This piece joins a robot wrist's output to the neck of the next joint housing and passes up to 37 N m about their common axis. From the output face: the output has a 26 mm centring bore 3 mm deep, eight M4 threads on a 42 mm circle for screws 10 mm long, and a 3 mm dowel at 16 mm radius, midway between two threads. The neck's face lies level with the output face; its bore is 54 mm, 13.3 mm deep, with three 6 mm reamed radial holes 6.5 mm down, 67.5°, 157.5° and 292.5° round from one M4 thread, anticlockwise as one looks from the output toward the neck; the dowel lies at 22.5° from that thread, the same way round. Hollow pins 12 mm long, half in each piece, and M3 x 20 screws through them come in there. Wires leave the output through an 11 mm tube; spares must fit unmatched, and 60 are made a year.

Housings and spigots are made apart, so only one feature may place them. The body is 53.8 mm in a 54 mm bore and 13 mm long in 13.3, so it floats, and the three pins alone locate it.

It is turned from 6061. A 25.96 mm pilot centres it on the output. The dowel there only clocks, so it lies in a radial slot and can't fight the pilot.

Each pin seat is 5.9 mm deep with a flat floor, and an M3 thread below it draws the pin home. At 37 N m the pins together push with 37 / 0.027 = 1370 N round the neck. They stand 90°, 135° and 135° apart and their side forces must balance, so the lone pin takes 1370 x 1.414 / 3.414 = 568 N, about 16 MPa on its seat, and the other two take 401 N each.

Eight M4 heads sink 9 mm into the end face, which leaves 4 mm under them. The pins lie midway between the counterbores, with 1.3 mm of metal left. A 12 mm bore opens into a recess 32 mm across and 4 mm deep, where the wires turn off.

The part in CadQuery (millimetres):

```python
"""Wrist spigot."""

import math
import cadquery as cq

SLIP = 0.04  # off the shaft, where a pilot slips in or is bonded
LEAD = 0.5  # lead-in chamfer
DOWEL_SLOT = (0.02, 2)  # a dowel that only clocks lies in a radial slot, so much wider and longer than itself
PITCH = {2: 0.4, 2.5: 0.45, 3: 0.5, 4: 0.7, 5: 0.8, 6: 1, 8: 1.25, 10: 1.5, 12: 1.75, 16: 1.5}
CORE = {2: 1.6, 2.5: 2.05, 3: 2.5, 4: 3.3, 5: 4.2, 6: 5, 8: 6.8, 10: 8.5, 12: 10.2}
CLEAR = {2: 2.4, 2.5: 2.9, 3: 3.4, 4: 4.5, 5: 5.5, 6: 6.6, 8: 9, 10: 11, 12: 13.5}
COUNTERBORE = {2.5: 5, 3: 6, 4: 8, 5: 10, 6: 11, 8: 15}

# neck and its couplings
spigot_d = 54
spigot_l = 13
spigot_recess = 32
neck_m = 3
radial_l = 20
radial_pin = (6, 4, 12)  # outside, the thread that it is pulled out by, and length
dowel = (3, 8)
output_pcd = 42
output_m = 4
output_screw_l = 10
output_dowel_r = 16
pilot_d = 26
tube_d = 11

RING_SCREWS = 8
RADIAL_PINS = (112.5, 247.5, 337.5)  # round a neck, between the output's screws; so spaced, a coupling goes together in one way only
SPIGOT_PLAY = 0.2
RECESS_DEPTH = 4
DOWEL_DEPTH = 5
PILOT_L = 2.5
POINT = 0.18  # the drill's, in diameters


def tapped(m, engaged):
    """A blind thread for a screw that enters so far."""
    thread = math.ceil(2 * (engaged + 1.6 * PITCH[m])) / 2
    return thread, thread + math.ceil(4 * PITCH[m]) / 2


def polar(r, angle):
    return r * math.cos(math.radians(angle)), r * math.sin(math.radians(angle))


OUTPUT_DOWEL_TURN = 22.5  # midway between two of the output's screws


def dowel_slot():
    """The slot for the output's dowel; it points at the z axis."""
    play, length = DOWEL_SLOT
    width = dowel[0] + play
    return (
        cq.Workplane("XY", origin=(0, 0, -DOWEL_DEPTH))
        .pushPoints([polar(output_dowel_r, OUTPUT_DOWEL_TURN)])
        .slot2D(length + width, width, OUTPUT_DOWEL_TURN)
        .extrude(DOWEL_DEPTH)
    )


def pin_hole():
    """The seat of a radial pin and the thread under it, along +x."""
    pin_floor = (spigot_d - radial_pin[2]) / 2  # the pin stands in its spigot half its length deep
    thread, depth = tapped(neck_m, radial_l - radial_pin[2])
    core = CORE[neck_m]
    mouth = spigot_d / 2 + 0.5
    return (
        cq.Workplane("XY", origin=(0, 0, -spigot_l / 2))
        .polyline([
            (mouth, 0),
            (mouth, radial_pin[0] / 2),
            (pin_floor, radial_pin[0] / 2),
            (pin_floor, neck_m / 2),
            (pin_floor - thread, neck_m / 2),
            (pin_floor - thread, core / 2),
            (pin_floor - depth, core / 2),
            (pin_floor - depth - POINT * core, 0),
        ])
        .close()
        .revolve(360, (0, 0, 0), (1, 0, 0))
    )


NECK_TURN = {"shoulder": 0, "elbow": 90, "wrist": 180}


def make_spigot(turn):
    """Goes into the next housing's neck. Here z = 0 is the output face, with the pilot above it and the neck below; one of the output's screws lies on +x"""
    grip = output_screw_l - 1.5 * output_m
    spigot = (
        cq.Workplane("XY")
        .circle((spigot_d - SPIGOT_PLAY) / 2)
        .extrude(-spigot_l)
        .faces(">Z").edges().chamfer(0.3)
        .faces(">Z").workplane()
        .circle((pilot_d - SLIP) / 2)
        .extrude(PILOT_L)
        .faces("<Z").workplane()
        .circle(spigot_recess / 2)
        .cutBlind(-RECESS_DEPTH)
        .faces(">Z").workplane()
        .hole(tube_d + 1)
        .faces("<Z or >Z").edges().chamfer(LEAD)
        # the bore's edge in the recess
        .edges(cq.selectors.RadiusNthSelector(0)).edges("<Z").chamfer(LEAD)
        .faces("<Z").workplane()
        .polarArray(output_pcd / 2, 0, 360, RING_SCREWS)
        .cboreHole(CLEAR[output_m], COUNTERBORE[output_m], spigot_l - grip)
    )
    for angle in RADIAL_PINS:
        spigot = spigot.cut(pin_hole().rotate((0, 0, 0), (0, 0, 1), angle + turn))
    return spigot.cut(dowel_slot())


result = make_spigot(NECK_TURN["wrist"])
```
